Three of these wheels run between the sun and the fixed ring of a small planetary gearbox. Design one of them.

- The sun has 12 straight teeth, module 0.6, 20° pressure angle and a profile shift of +0.75. The axes are 18.1 mm apart.
- The ring has 108 teeth and will be cut to suit the planet.
- The wheel turns on a 10 mm pin, on a needle cage 10 × 13 × 16, at up to 689 rpm.
- The carrier's window is 18 mm wide. A hardened washer 10 × 24 × 1 lies against each of its walls.
- Wheel, needles and washers must slide into the window sideways, as one unit.
- Peak tooth force is 1,250 N at the sun and the same at the ring, in both directions.
- Gear oil, filled for life.
- 9,000 wheels a year.

A wheel of 48 teeth would need a profile shift of about −0.58 at this axis distance, which thins its roots. With 47 teeth the shift is only −0.03, so the teeth keep almost their standard shape. The tips are 29.4 mm across.

Both flanks of each tooth work, and the needles run straight on the bore. I choose 16MnCr5, turned and hobbed, then case-hardened. The 13 mm bore is ground from the teeth, so that the two run true to each other. Each mesh has only 0.02 mm of backlash, and hardening can warp the teeth by as much. So the hob leaves stock on the flanks, and they are honed to size last, from the ground bore.

Each face has a recess, 24.1 mm across and 0.7 deep, that holds a washer while the wheel is slid in sideways. It also saves width: only 0.3 mm of each washer stands out, so with 0.2 of end float the wheel can be 18 − 0.6 − 0.2 = 17.2 mm wide. The recess stays inside the tooth roots at 26.7 mm. The edges are broken by 0.3.

The model, in CadQuery:

```python
"""Planet. A recess in each face holds a thrust washer, so that planet, needles and washers go into the carrier as one."""

import math
import cadquery as cq

MODULE = 0.6
PRESSURE_ANGLE = 20
SUN_TEETH = 12
PLANET_TEETH = 47
ORBIT_R, SUN_SHIFT = 18.1, 0.75  # the shift gives the sun a thick root; the planet's and the ring's follow from it
BACKLASH = 0.01  # 0.02 a mesh is under 4 minutes of arc at the output
GEAR_W = 18
THRUST_WASHER = (10, 24, 1)  # AS 1024
NEEDLES = (10, 13, 16)  # K 10 x 13 x 16
END_FLOAT, WASHER_SEAT_D, WASHER_SINK, PLANET_EDGE = 0.2, 24.1, 0.7, 0.3
PLANET_W = GEAR_W - 2 * (THRUST_WASHER[2] - WASHER_SINK) - END_FLOAT


def polar(r, angle):
    return (r * math.cos(math.radians(angle)), r * math.sin(math.radians(angle)))


def section(*corners):
    """Half a round piece, to revolve about z. A corner is (r, z)."""
    return cq.Workplane("XZ").polyline(corners).close()


def flank(module, teeth, shift, thinning, tip_r, root_r, helix=0):
    """One involute flank from root to tip, as (radius, degrees from the tooth's middle)."""
    normal, lean = math.radians(PRESSURE_ANGLE), math.cos(math.radians(helix))
    pressure, pitch_r = math.atan(math.tan(normal) / lean), module * teeth / lean / 2
    base_r = pitch_r * math.cos(pressure)
    half = (math.pi / 2 + 2 * shift * math.tan(normal)) / teeth - thinning / 2 / pitch_r + math.tan(pressure) - pressure
    first, last = (math.sqrt(max((r / base_r) ** 2 - 1, 0)) for r in (root_r, tip_r))
    rolls = [first + (last - first) * k / 4 for k in range(5)]
    return [(base_r * math.hypot(1, t), math.degrees(half - t + math.atan(t))) for t in rolls]


def gear_outline(module, teeth, shift, thinning, helix=0):
    """A hobbed wheel with a tooth on +x: involute flanks and filleted roots."""
    pitch_r, step = module * teeth / math.cos(math.radians(helix)) / 2, 360 / teeth
    tip_r, root_r = pitch_r + module * (shift + 1), pitch_r + module * (shift - 1.25)
    side = flank(module, teeth, shift, thinning, tip_r, root_r + 0.3 * module, helix)
    (foot_r, foot), tip, width = side[0], side[-1][1], math.degrees(0.3 * module / root_r)
    middle_r, middle = root_r + 0.09 * module, foot + width / 3
    wheel = cq.Workplane("XY").moveTo(*polar(foot_r, -foot))
    for a in (k * step for k in range(teeth)):
        wheel = (
            wheel.spline([polar(r, a - w) for r, w in side[1:]], includeCurrent=True)
            .threePointArc(polar(tip_r, a), polar(tip_r, a + tip))
            .spline([polar(r, a + w) for r, w in side[-2::-1]], includeCurrent=True)
            .threePointArc(polar(middle_r, a + middle), polar(root_r, a + foot + width))
            .lineTo(*polar(root_r, a + step - foot - width))
            .threePointArc(polar(middle_r, a + step - middle), polar(foot_r, a + step - foot))
        )
    return wheel.close()


def mesh_shift(teeth):
    """The sum of the shifts that sets two wheels with this sum of teeth ORBIT_R apart; in a ring, both are differences."""
    normal = math.radians(PRESSURE_ANGLE)
    working = math.acos(MODULE * teeth / 2 * math.cos(normal) / ORBIT_R)
    return teeth * (math.tan(working) - working - math.tan(normal) + normal) / 2 / math.tan(normal)


PLANET_SHIFT = mesh_shift(SUN_TEETH + PLANET_TEETH) - SUN_SHIFT
PLANET_D = MODULE * (PLANET_TEETH + 2 + 2 * PLANET_SHIFT)
PLANET_SIDE = [(WASHER_SEAT_D / 2, 0), (WASHER_SEAT_D / 2, WASHER_SINK), (NEEDLES[1] / 2 + PLANET_EDGE, WASHER_SINK), (NEEDLES[1] / 2, WASHER_SINK + PLANET_EDGE)]

side = [(PLANET_D / 2 + 1, PLANET_EDGE + 1), (PLANET_D / 2 - PLANET_EDGE, 0), *PLANET_SIDE]
blank = section(*side, *[(r, PLANET_W - z) for r, z in reversed(side)]).revolve(360, (0, 0, 0), (0, 1, 0))
planet = gear_outline(MODULE, PLANET_TEETH, PLANET_SHIFT, BACKLASH).extrude(PLANET_W).intersect(blank)

result = planet
```
